Grippers from any supplier must bolt to our robot, so its last part has to offer a tool face to ISO 9409-1-100-6-M8, 125 mm across.

Behind it is a reducer. Take its output face as datum: 56 mm across, with ten M6 taps on a 44 mm circle and an 8 mm dowel 11.5 mm off centre, at an angle midway between two taps, standing out 10 mm. The tool face is 20 mm ahead. The reducer's fixed screw heads, between 41 and 50 mm from the axis, end level with the datum and must not be touched. Nor must its fixed case, 68 mm across, which ends 3 mm behind the datum. The wrist has a 4 mm gauge hole, which at the axis's zero lies on the dowel's side; the flange needs one in line with it.

The load is 40 kg: 1,960 N in a stop, 132 N m of bending and 68 N m about the axis, where the brake can force about 305. Grippers are changed often, and the wrist is hosed down. A 3 mm disc will cover the screws, held by one M3 screw in the centre. Annual need: 1,000.

The standard fixes the front: six M8 threads on a 100 mm circle, an 8 mm reamed hole on the same circle and a 63 mm recess. What remains is to carry that face on a 56 mm output.

I turn it from heat-treated 42CrMo4, because the M8 threads are used at every gripper change, and nickel-plate it against water. The rim is 14 mm thick, so the threads run right through it, and its back stands 6 mm clear of the fixed screw heads. Gripper screws may reach at most 18 mm into the flange: at 20 mm they strike those heads as it turns.

At the rear a short skirt reaches 2.5 mm over the output and centres the flange; it ends 0.5 mm short of the fixed case. Ten M6 screws of grade 12.9 sit in counterbores in the recess floor. Their friction is about 10 × 16.3 kN × 0.12 × 0.022 m = 430 N m, above the 305 N m of the brake. A reamed hole takes the dowel.

The recess is 9 mm deep, so the cover disc lies well below the tool face. A 4 mm reamed hole in the rim takes a gauge pin for setting the axis to zero.

The part in CadQuery (millimetres):

```python
"""Tool flange. z runs along the axis toward the tool. The datum, the reducer's output face, is at z = 115, and its dowel lies toward +x."""

import math
import cadquery as cq


def polar(radius, angle, centre=(0, 0)):
    return centre[0] + radius * math.cos(math.radians(angle)), centre[1] + radius * math.sin(math.radians(angle))


def ring(d, count, start=0, centre=(0, 0)):
    return tuple(polar(d / 2, start + 360 * k / count, centre) for k in range(count))


FLANGE_FACE = 135
CLEAR = {3: 3.4, 4: 4.5, 5: 5.5, 6: 6.6, 8: 9, 10: 11, 12: 13.5, 16: 18.5}
CARRIER_HOLES, REDUCER_DOWEL = ring(44, 10, 18), ring(23, 1)
DOWEL_SLIP = 8.03
TOOL_HOLES, TOOL_DOWEL, TOOL_RECESS, TOOL_FLOOR = ring(100, 6), (polar(50, 90),), 63, 126  # ISO 9409-1-100-6-M8
TOOL_FLANGE = [(0, 115), (28, 115), (28, 113), (28.5, 112.5), (36, 112.5), (38, 121), (61.5, 121), (62.5, 122), (62.5, FLANGE_FACE - 1), (61.5, FLANGE_FACE),
               (TOOL_RECESS / 2 + 1, FLANGE_FACE), (TOOL_RECESS / 2, FLANGE_FACE - 1), (TOOL_RECESS / 2, TOOL_FLOOR), (0, TOOL_FLOOR)]

# A reamed hole, 4 mm and 5 deep, with its 3.9 mm drill going 1 deeper to a point
FLANGE_MARK = [(63.5, 128), (63.5, 130), (57.5, 130), (57.5, 129.95), (56.5, 129.95), (55.33, 128)]

face = cq.Workplane("XY", origin=(0, 0, FLANGE_FACE))
floor = cq.Workplane("XY", origin=(0, 0, TOOL_FLOOR))
mark = cq.Workplane("XZ").polyline(FLANGE_MARK).close().revolve(360, (0, 128), (1, 128))

result = (
    cq.Workplane("XZ")
    .polyline(TOOL_FLANGE)
    .close()
    .revolve(360, (0, 0), (0, 1))
    .rotate((0, 0, 0), (0, 0, 1), 200)
    # tool screws and dowel
    .copyWorkplane(face)
    .pushPoints(TOOL_HOLES + TOOL_DOWEL)
    .hole(8)
    # reducer screws
    .copyWorkplane(floor)
    .pushPoints(CARRIER_HOLES)
    .cboreHole(CLEAR[6], 11, 6.5)
    # centre tap, M3
    .copyWorkplane(floor)
    .hole(3)
    # reducer dowel
    .copyWorkplane(floor)
    .pushPoints(REDUCER_DOWEL)
    .hole(DOWEL_SLIP)
    .cut(mark)
)
```
